A spring-applied holding brake clamps this disc between two steel plates when power fails. The disc turns with the motor shaft and must slide along it.

Stations start at the fixed plate's rubbing face and run toward the moving plate.
- Fixed plate: from -2.8 to 0 mm, bore 44 mm.
- Moving plate: bore 22 mm, pressed on with 286 N. Its rubbing face stands at 3.0 mm when shut and 3.2 mm when open.
- Square hub on the shaft: 28 mm across flats, 4 mm corner radii, from -4.8 to 2.2 mm, the last 0.4 mm tapered. The disc goes on from that end.
- Fixed posts around the disc come within 26.7 mm of the axis.

It must hold 3.5 N m on dry steel, and run free at 3,000 rpm when open. The disc's thickness sets the brake's air gap. Quantity: 5,000 a year.

Two faces, 286 N and a mean radius of 24 mm need a friction of 3.5 / (2 × 286 × 0.024) = 0.255. A phenolic friction compound gives about 0.4 at rest on dry steel. It is hot pressed in a shut mould, then faced to 3.0 mm, because that thickness sets the air gap.

The disc is 52 mm across, which clears the posts by 0.7 mm and keeps the friction far out. The face toward the moving plate is relieved by 0.3 mm inside the outer band, and the fixed plate touches only outside its 44 mm bore.

A plain disc would sit on just 1.8 mm of straight hub. A 42 mm boss therefore reaches 2.5 mm into the fixed plate's bore and raises the seat to 3.5 mm, after its lead-in.

The square hole is broached to 28.1 mm. The disc slides freely, at the cost of about 0.6° of play. A 0.8 mm lead-in helps it on to the hub.

CAD program (CadQuery, mm):

```python
"""Brake disc. Both faces rub on their outer band only. The boss reaches into the counterplate's bore, for a longer seat on the hub."""

import cadquery as cq

DISC_T = 3
DISC_D = 52
DISC_BOSS_D = 42
DISC_BOSS_L = 2.5
DISC_RELIEF = 0.3
DISC_LEAD_IN = 0.8
HUB_W = 28
HUB_R = 4
HUB_PLAY = 0.1


def half_section(points):
    """A profile of (radius, z) points, ready to revolve about Z."""
    return cq.Workplane("XZ").polyline(points).close()


def square(half, corner, height):
    return cq.Workplane("XY").box(2 * half, 2 * half, height).edges("|Z").fillet(corner)


stock = 0

band, hole = DISC_BOSS_D / 2, (HUB_W + HUB_PLAY) / 2
disc = (
    half_section([(0, -DISC_BOSS_L), (band - 0.1, -DISC_BOSS_L), (band, 0), (DISC_D / 2, 0), (DISC_D / 2, DISC_T + stock), (band + DISC_RELIEF + stock, DISC_T + stock),
                  (band, DISC_T - DISC_RELIEF), (0, DISC_T - DISC_RELIEF)])
    .revolve(360, (0, 0), (0, 1))
    .cut(square(hole - stock / 2, HUB_R, 4 * DISC_T))
)
disc = (
    disc.faces("<Z")
    .edges(cq.selectors.BoxSelector((-hole - 1, -hole - 1, -DISC_BOSS_L - 1), (hole + 1, hole + 1, -DISC_BOSS_L + 1), boundingbox=True))
    .chamfer(DISC_LEAD_IN)
)

result = disc
```
